Four parallel members tie a drone's engine firewall to the frame ahead of it; please design that member. We build 240 a year.

The facing surfaces of frame and firewall are 247 mm apart. Both are 6 mm plywood, and the firewall also has a 0.5 mm metal shield on its far side. At each end an M5 x 20 screw comes through the plate, with a 1.2 mm washer of 15 mm diameter on both faces.

In the worst case the engine's weight and shock put about 500 N on one member, as push or pull. The four also set the firewall's distance and squareness before the skin is bonded on, so their lengths must match. The space is dry but shakes with the engine.

Two washers of 1.2 mm come off the 247 mm gap, which leaves a length of 244.6 mm. I turn the stay from 6061-T6 bar, because facing both ends in the lathe gives four equal lengths.

The diameter is 8 mm. As a strut with pinned ends it buckles at π² x 69,000 x 201 / 244.6² = 2.3 kN, over four times the load. A 6 mm bar would buckle near 0.7 kN and leave only 0.5 mm of wall round an M5 thread. At the tapped ends the 8 mm bar still has 30 mm² of metal, so 500 N makes about 16 MPa.

Each end has an M5 thread 13 mm deep in a 17 mm drilling. The screws reach in 11 to 12 mm, so they clamp before they bottom. A 0.5 mm chamfer breaks each outer edge.

CAD program (OpenSCAD, mm):

```openscad
// Tail stay.

$fn = 96;
eps = 0.01;

PLY = 6;  // plate for the frames and the firewall
TAIL_SEAM = 430;
RING_AHEAD = 18;
REAR_FRAME_X = TAIL_SEAM - RING_AHEAD - PLY;
FIREWALL_X = 659;
BIG_WASHER = [5.3, 15, 0, 1.2];  // DIN 9021 M5, on both faces of the plywood at each end of a stay
STAY_D = 8;
STAY_LENGTH = FIREWALL_X - REAR_FRAME_X - PLY - 2 * BIG_WASHER[3];

FLIP = [180, 0, 0];

// A hole or a boss along z.
module peg(diameter, low, high) {
    translate([0, 0, low])
        cylinder(d = diameter, h = high - low);
}

// A round piece from its outer profile.
module turned(profile) {
    rotate_extrude()
        polygon(concat(
            [[0, profile[0][1]]],
            profile,
            [[0, profile[len(profile) - 1][1]]]
        ));
}

// A blind tapped hole along -z, with the tap drill's rest.
module tapped(diameter, thread, drill, depth) {
    peg(diameter, -thread, eps);
    peg(drill, -depth, eps);
}

STANDOFF_TAP = [5, 13, 4.2, 17];  // thread, its depth, tap drill, its depth

function standoff_profile(diameter, length) = [
    [diameter / 2 - 0.5, 0],
    [diameter / 2, 0.5],
    [diameter / 2, length - 0.5],
    [diameter / 2 - 0.5, length]
];

module standoff_tap() {
    tapped(STANDOFF_TAP[0], STANDOFF_TAP[1], STANDOFF_TAP[2], STANDOFF_TAP[3]);
}

module standoff(diameter, length) {
    difference() {
        turned(standoff_profile(diameter, length));
        rotate(FLIP) standoff_tap();
        translate([0, 0, length]) standoff_tap();
    }
}

module tail_stay() {  // it ties the firewall to the rear frame
    standoff(STAY_D, STAY_LENGTH);
}

tail_stay();
```
